Design the large wheel of a two-step servo gear. It has to reach over a fixed boss to grip its pinion.

All heights are from the wheel's underside, on its axis. The boss is 5.6 mm across and rises from the floor at -0.25 to 3.0 mm. The pinion's spigot starts there and ends at a shoulder at 5.6 mm. It has 10 teeth of module 0.4, 25 degrees, shift +0.6, with tips turned to 4.4 mm.

The wheel is driven at 4.25:1 by 12 teeth of module 0.3, 20 degrees, shift +0.9, at 9.5 mm centres, spanning -0.25 to 1.55 mm. On that same neighbouring axis a pinion 6.96 mm across starts at 1.55 mm, and a wheel 15.3 mm across starts at 6.05 mm.

Stall torque is 0.47 N m, in grease. Yearly need: 5,000.

The drive comes in low and leaves high, so this is a toothed disc with a raised, hollow hub. The ratio gives 51 teeth. The disc is 1.3 mm thick, which keeps it 0.25 mm under the neighbouring pinion that it passes below.

The hollow is 6.2 mm across and 3.1 mm high. It clears the boss by 0.3 mm at the side and 0.1 mm on top, so the pinion's end, not the wheel, rests on the boss.

Round the hollow the hub is 8 mm across, a wall of 0.9 mm, up to a height of 4 mm. Above that it narrows to 6.4 mm and ends at the pinion's shoulder.

The toothed socket is 2.5 mm long, and its tips are 0.02 mm under the spigot. More interference would strain the 1 mm wall round it. Stainless 420 is turned, broached, hobbed and hardened.

The model, in CadQuery:

```python
"""Second wheel. Its raised hub stands over the fixed boss."""

import math
import cadquery as cq


class Gear:
    def __init__(self, module, teeth, shift, tip_d, face, angle, backlash):
        self.module, self.teeth, self.shift, self.tip_d = module, teeth, shift, tip_d
        self.face, self.angle, self.backlash = face, angle, backlash  # the backlash comes off each tooth


SECOND_WHEEL = Gear(0.3, 51, -0.73, 15.46, 1.3, 20, 0.02)
SECOND_PINION = Gear(0.4, 10, 0.6, 5.15, 2.8, 25, 0.015)
SECOND_SPIGOT = (4.4, 2.6)
KEYED_PRESS = 0.02  # more would strain the wall round the socket, and close the pinion's bore onto the pin that it turns on
HUB_STEPS, HUB_HOLLOW_D, HUB_HOLLOW_H = ((8, 4), (6.4, 5.6)), 6.2, 3.1  # the second wheel's raised hub


def polar(radius, degrees, x=0):
    return x + radius * math.cos(math.radians(degrees)), radius * math.sin(math.radians(degrees))


def root_d(gear):
    return gear.module * (gear.teeth - 2.5 + 2 * gear.shift)


def half_tooth(gear, radius):
    """Half the angle that a tooth fills at this radius, in degrees."""
    angle, pitch_r = math.radians(gear.angle), gear.module * gear.teeth / 2
    at = math.acos(min(pitch_r * math.cos(angle) / radius, 1))
    thickness = gear.module * (math.pi / 2 + 2 * gear.shift * math.tan(angle)) - gear.backlash
    return math.degrees(thickness / (2 * pitch_r) + math.tan(angle) - angle - math.tan(at) + at)


def tooth_gaps(gear):
    """All gaps of a gear, with round roots; a tooth stands on +x."""
    root, out, half_pitch = root_d(gear) / 2, gear.tip_d / 2 + 0.02, 180 / gear.teeth
    radii = [root + 0.45 * gear.module + (out - root - 0.45 * gear.module) * k / 4 for k in range(5)]
    left, right = ([polar(r, half_pitch + side * (half_pitch - half_tooth(gear, r))) for r in radii] for side in (-1, 1))
    gap = (
        cq.Workplane("XY")
        .spline(left)
        .threePointArc(polar(out, half_pitch), right[-1])
        .spline(right[-2::-1], includeCurrent=True)
        .threePointArc(polar(root, half_pitch), left[0])
        .close()
        .extrude(gear.face)
        .val()
    )
    return cq.Workplane("XY").polarArray(0, 0, 360, gear.teeth).eachpoint(lambda loc: gap.moved(loc))


def socket_pilot(gear):
    """The drilled size of a toothed hole for this gear."""
    return math.ceil((root_d(gear) + 0.4 * gear.module) * 20) / 20


def socket_outline(gear, major_d, play=0.01):
    """Corners of the broached hole that takes this gear's teeth, out to major_d. Its tips are round, as the spigot that they press on."""
    radii = [socket_pilot(gear) / 2 + (major_d - socket_pilot(gear)) * k / 4 for k in range(3)]
    flank = [(r, half_tooth(gear, r) + math.degrees(play / r)) for r in radii]
    tip = [(major_d / 2, flank[-1][1] * k / 4) for k in range(-3, 4)]
    tooth = [(r, -a) for r, a in flank] + tip + flank[::-1]
    return [polar(r, 360 * k / gear.teeth + a) for k in range(gear.teeth) for r, a in tooth]


def socket(gear, major_d, height):
    return (
        cq.Workplane("XY")
        .polyline(socket_outline(gear, major_d + 0.1))
        .close()
        .extrude(height)
        .intersect(cq.Workplane("XY").circle(major_d / 2).extrude(height))
        .union(cq.Workplane("XY").circle(socket_pilot(gear) / 2).extrude(height))
    )


wheel = cq.Workplane("XY").circle(SECOND_WHEEL.tip_d / 2).extrude(SECOND_WHEEL.face)
for d, height in HUB_STEPS:
    wheel = wheel.union(cq.Workplane("XY").circle(d / 2).extrude(height))
wheel = (
    wheel.cut(cq.Workplane("XY").circle(HUB_HOLLOW_D / 2).extrude(HUB_HOLLOW_H))
    .cut(socket(SECOND_PINION, SECOND_SPIGOT[0] - KEYED_PRESS, HUB_STEPS[-1][1]))
    .cut(tooth_gaps(SECOND_WHEEL))
)

result = wheel
```
